The middle housing of a small servo motor. It holds the stator and fills the 31 mm between front bracket and rear collar, both 40 mm square. Datum: shaft axis and front face; y up, x right seen from the rear.

- Steel core, 37.03 mm across, from z = 2 to beyond the rear face; 1.11 N m, running hot. Bonding compound is allowed.
- Bracket spigot 36.98 mm, 1.5 mm long, in front.
- Two M3 screws pass at (-15, 15) and (15, -15).
- Two 2 mm m6 dowels enter the rear face by 3.5 mm at (-17.6, 17.6) and (17.6, -17.6).
- M4 heads, 7 mm across, lie ahead at (16.3, 16.3) and (-16.3, -16.3); a straight key reaches them from behind.
- Top face at y = 20: M2 cover screws with sealing patches at x = -12.5 and 7.5, z = 20, entering 2.3 mm; M2.5 earth screw at x = -9.5, z = 27.5, under the same sealed cover.
- Seen from outside, in damp air; IP65; 100,000 a year.

The section is the same from end to end, so I extrude it in 6063-T6, saw it and bore it to 37 mm. The core then has 0.03 mm of interference and goes into the warm frame. That grip doesn't last in a hot motor: aluminium outgrows steel by about 0.0000115 per kelvin, so it is gone when both are 0.03 / (37 x 0.0000115) = 70 K warmer. The core is therefore also bonded in, with a compound that stands the winding's heat. Over the 29 mm that lie in the frame, 1.11 N m asks only 0.02 MPa of the bond.

The M4 heads reach in to 23 - 3.5 = 19.5 mm from the axis. Two corners are cut back to 19.3 mm, which leaves 0.8 mm of wall; a drafted casting could not hold that over 31 mm. The flats keep 1.5 mm. The other two corners stay full for the M3 holes and the dowels, whose holes are reamed 3.7 mm deep.

At x = -12.5 there is metal for a blind M2 thread. At x = 7.5 the wall is only 20 - 16.9 = 3.1 mm, so that thread goes through and the screw's patch seals it. The outside is painted, so the earth screw sits on a 6 mm spot that is cut 0.2 mm deep to bare metal.

CAD program (CadQuery, mm):

```python
"""Frame."""

import math
import cadquery as cq

SQUARE = 40
HALF = SQUARE / 2
CORNER_R = 3.5
RELIEF_AT = 19.3  # from the axis to the floor of the two corner reliefs: 0.2 clear of the head of an M4 cap screw
RELIEF_R = 12
RELIEF_EDGE_R = 0.8
MOUNT_ANGLE = 45
TIE_XY = 15
TIES = [(-TIE_XY, TIE_XY), (TIE_XY, -TIE_XY)]
DOWEL_XY = 17.6
DOWELS = [(-DOWEL_XY, DOWEL_XY), (DOWEL_XY, -DOWEL_XY)]
DOWEL_TIGHT = 2
DOWEL_DEPTH, DOWEL_DRILL, REAMER_ROOM = 3.7, 1.85, 0.6
LEAD_IN = 0.3
FRAME_Z = 13
COLLAR_Z = 44
CLEAR = {2: 2.4, 2.5: 2.9, 3: 3.4}
TAP_DRILL = {2: 1.6, 2.5: 2.05, 3: 2.5}
PITCH = {2: 0.4, 2.5: 0.45, 3: 0.5}
DRILL_POINT = 140
CORE_D = 37
LEAD_X, LEAD_Z = -2.5, 44
LEAD_SCREWS = [(x, y) for x in (-10, 10) for y in (-11, 11)]
LEAD_THREAD_L = 3.1
EARTH_X = -9.5
EARTH_Z = 40.5
EARTH_SPOT_D = 6
EARTH_SPOT_DEPTH = 0.2


def slope(degrees):
    return math.tan(math.radians(degrees))


def body(length):
    """The body's square, with a relief behind each mounting hole."""
    reliefs = (
        cq.Workplane("XY")
        .polarArray(RELIEF_AT + RELIEF_R, MOUNT_ANGLE, 360, 2)
        .circle(RELIEF_R)
        .extrude(length)
    )
    return (
        cq.Workplane("XY")
        .rect(SQUARE, SQUARE)
        .extrude(length)
        .edges("|Z")
        .fillet(CORNER_R)
        .cut(reliefs)
        .edges("|Z")
        .filter(lambda e: e.Center().x * e.Center().y > 0)
        .fillet(RELIEF_EDGE_R)
    )


def turned(points):
    """A solid turned about Z from a profile of (radius, height)."""
    return cq.Workplane("XZ").polyline(points).close().revolve(360, (0, 0, 0), (0, 1, 0))


def drill_depth(size, thread):
    return thread + 1.5 * PITCH[size] + 0.1


def tapped(size, thread):
    """What a blind tapped hole takes away, from z = 0 downward."""
    r, deep = TAP_DRILL[size] / 2, drill_depth(size, thread)
    return turned([(0, 0), (size / 2, 0), (size / 2, -thread), (r, -thread), (r, -deep), (0, -deep - r / slope(DRILL_POINT / 2))])


def dowel_hole(d):
    """What a blind reamed hole takes away, with its lead-in, from z = 0 downward."""
    r, drilled, deep, c = d / 2, DOWEL_DRILL / 2, DOWEL_DEPTH + REAMER_ROOM, LEAD_IN
    return turned([(0, 0), (r + c, 0), (r, -c), (r, -DOWEL_DEPTH), (drilled, -DOWEL_DEPTH), (drilled, -deep), (0, -deep - drilled / slope(DRILL_POINT / 2))])


def drilled_from_top(x, z, d, depth):
    """What a plain hole takes away, from the body's top (y = HALF) inward."""
    return cq.Workplane("XZ", origin=(x, HALF, z)).circle(d / 2).extrude(depth)


LEAD_HOLES = [(LEAD_X - x, LEAD_Z + y) for x, y in LEAD_SCREWS]

length = COLLAR_Z - FRAME_Z
part = (
    body(length)
    .faces(">Z")
    .workplane(origin=(0, 0, length))
    .hole(CORE_D)
    .edges(cq.selectors.RadiusNthSelector(-1))
    .chamfer(LEAD_IN)
    .faces(">Z")
    .workplane(origin=(0, 0, length))
    .pushPoints(TIES)
    .hole(CLEAR[3])
)
for x, y in DOWELS:
    part = part.cut(dowel_hole(DOWEL_TIGHT).translate((x, y, length)))

(right, z), (left, _) = sorted(hole for hole in LEAD_HOLES if hole[1] < COLLAR_Z)
part = part.cut(
    tapped(2, LEAD_THREAD_L)
    .rotate((0, 0, 0), (1, 0, 0), -90)
    .translate((right, HALF, z - FRAME_Z))
)
# the wall is too thin here for a blind hole: the screw's patch seals the thread
part = part.cut(drilled_from_top(left, z - FRAME_Z, 2, HALF / 2))
# earth screw, on a spot that is cut through the paint
part = part.cut(drilled_from_top(EARTH_X, EARTH_Z - FRAME_Z, EARTH_SPOT_D, EARTH_SPOT_DEPTH))
part = part.cut(drilled_from_top(EARTH_X, EARTH_Z - FRAME_Z, 2.5, HALF / 2))

result = part
```
